- The tip of a robot scorpion's tail: two of these plates, side by side, form the sting.
- Datum: the first neck screw at (0, 0); x backward, y up.
- The neck is 4 mm thick and lies between the two plates, held by M3 screws at (0, 0) and (1, 13). Nothing lies between them farther forward.
- The sting points forward and up, and must read as a sting from a few metres away.
- Headroom: 60 mm above the datum.
- People grab it: 17 N straight up, or 8.5 N sideways at the tip.
- Children can reach it.
- Yearly need: 400.

What visitors see is the outline, so I draw that first: a broad bulb round the neck screws that narrows to a raised hook, about 67 mm long and 49 high. The tip looks pointed from afar, but its two corners have 4 mm radii and the edges are tumbled.

It is a flat plate of 2 mm 5052 aluminium, and the laser cuts this curve as readily as a straight strip. The same plate serves on both sides of the neck.

Beyond the neck the two blades would flap separately. A third hole at (-30, 24) takes a screw with a 4 mm sleeve that ties them together. It sits in the waist, where nearly 10 mm of width remains beside the hole. If one blade alone takes 8.5 N at the tip, 26 mm further on, that is 0.22 N m and about 34 MPa, well under the yield of 193. Seven more holes are there for looks.

The model, in FreeCAD:

```python
"""Sting."""

import FreeCAD as App
import Part
from FreeCAD import Vector
import math

T = 2
HOLE = 3.2  # clearance for M3
STING_HOLES = [(0, 0), (1, 13), (-30, 24)]
STING_OUTLINE = [(2, -6, 6), (16, -4, 4), (15, 8, 6), (2, 24, 10), (-9, 31, 8), (-26, 30, 14), (-48, 45, 4), (-53, 37, 4), (-19, 8, 30)]
STING_PIERCING = [(-44, 37), (-37, 31), (-17, 25), (-6, 20), (-17, 13), (-8, 7), (9, 4)]


def rounded(corners):
    """An outline through (x, y, radius), listed anticlockwise."""
    points = [Vector(x, y, 0) for x, y, _ in corners]
    arcs = []
    for i, (x, y, radius) in enumerate(corners):
        corner = points[i]
        back = (points[i - 1] - corner).normalize()
        ahead = (points[(i + 1) % len(points)] - corner).normalize()
        half = back.getAngle(ahead) / 2
        setback = radius / math.tan(half)
        start = corner + back * setback
        middle = corner + (back + ahead).normalize() * (radius / math.sin(half) - radius)
        end = corner + ahead * setback
        arcs.append((start, middle, end))

    edges = []
    for i, (start, middle, end) in enumerate(arcs):
        edges.append(Part.LineSegment(arcs[i - 1][2], start).toShape())
        edges.append(Part.Arc(start, middle, end).toShape())
    return Part.Face(Part.Wire(edges))


sting = rounded(STING_OUTLINE).translated(Vector(0, 0, -T / 2)).extrude(Vector(0, 0, T))
holes = [Part.makeCylinder(HOLE / 2, T + 2, Vector(x, y, -T / 2 - 1)) for x, y in STING_HOLES + STING_PIERCING]
sting = sting.cut(holes)

result = sting
Part.show(result)
```
